A driverless truck charges by driving up to sprung brushes, and this piece is the live face that one brush presses on, carrying 25 A. It lies in a groove 18.4 mm wide and 4 mm deep in a plastic block whose flat front is 144 mm long; at each end of the flat the block slopes back 12 mm over 31 mm to lead the brush on, and the groove runs out through the slope. Measured from the middle of that flat, the block takes M5 screws at ±56 mm, and at 0 an M5 terminal screw draws the piece against a brass sleeve of 10 mm diameter. The brush must never touch a raised screw head, nor plastic once it has docked; it docks many times a day indoors, and 600 pieces are needed a year.

The piece has to conduct, wear slowly and stay clear of its surroundings. I cut it by laser from 5 mm brass, 144 × 18 mm, to cover the flat and drop into the groove with 0.2 mm a side. Being 1 mm thicker than the groove is deep, it holds the brush off the plastic wherever its face is level.

Three 5.5 mm holes at −56, 0 and +56 mm match the block. Each has a 90° countersink of 11.2 mm, so M5 heads lie flush. The countersink is about 2.9 mm deep and leaves 2.1 mm of straight hole under it.

At a hole the section is still about 54 mm², so 25 A means 0.5 A/mm² and no heating to speak of. Nickel plating keeps the face from tarnishing between charges. The corners are rounded to 1 mm.

With square ends, a brush coming up the block's slope would meet an edge 1 mm high, or 5 mm if it is narrower than the groove, and could catch on it. So the face has a bevel at each end, 9 mm long and 4.5 mm deep, milled before plating. The 0.5 mm left at the tip is rounded to a radius of 0.7 mm, so that less than 0.1 mm stands upright. The bevel stops 1.4 mm short of the countersink and leaves 126 mm of level face. The brush has to dock on that: over the last 7 mm of the flat at each end, the bevel lies below the plastic.

The part in build123d (millimetres):

```python
"""Contact strip."""

from build123d import *

CLEAR = {3: 3.4, 4: 4.5, 5: 5.5, 6: 6.6, 8: 9, 10: 11}  # ISO 273 clearance holes
SUNK_HEAD = 11.2  # ISO 10642 M5
BLOCK_FLAT_X = 72
STRIP_W = 18
STRIP_T = 5
STRIP_HOLES = (-56, 0, 56)
STRIP_BEVEL, STRIP_TIP_R = (9, 4.5), 0.7  # length and depth; they lead the brush up from the groove's floor

with BuildPart() as strip:
    with BuildSketch():
        RectangleRounded(2 * BLOCK_FLAT_X, STRIP_W, 1)
    extrude(amount=STRIP_T)
    level, tip = BLOCK_FLAT_X - STRIP_BEVEL[0], STRIP_T - STRIP_BEVEL[1]
    with BuildSketch(Plane.XZ.offset(-STRIP_W)) as side:  # the strip seen from its long side
        Polygon((-BLOCK_FLAT_X, 0), (BLOCK_FLAT_X, 0), (BLOCK_FLAT_X, tip), (level, STRIP_T), (-level, STRIP_T), (-BLOCK_FLAT_X, tip), align=None)
        fillet(side.vertices().group_by(Axis.Y)[1], STRIP_TIP_R)
    extrude(amount=2 * STRIP_W, mode=Mode.INTERSECT)
    with Locations(*[(x, 0, STRIP_T) for x in STRIP_HOLES]):
        CounterSinkHole(CLEAR[5] / 2, SUNK_HEAD / 2, counter_sink_angle=90)

result = strip.part
```
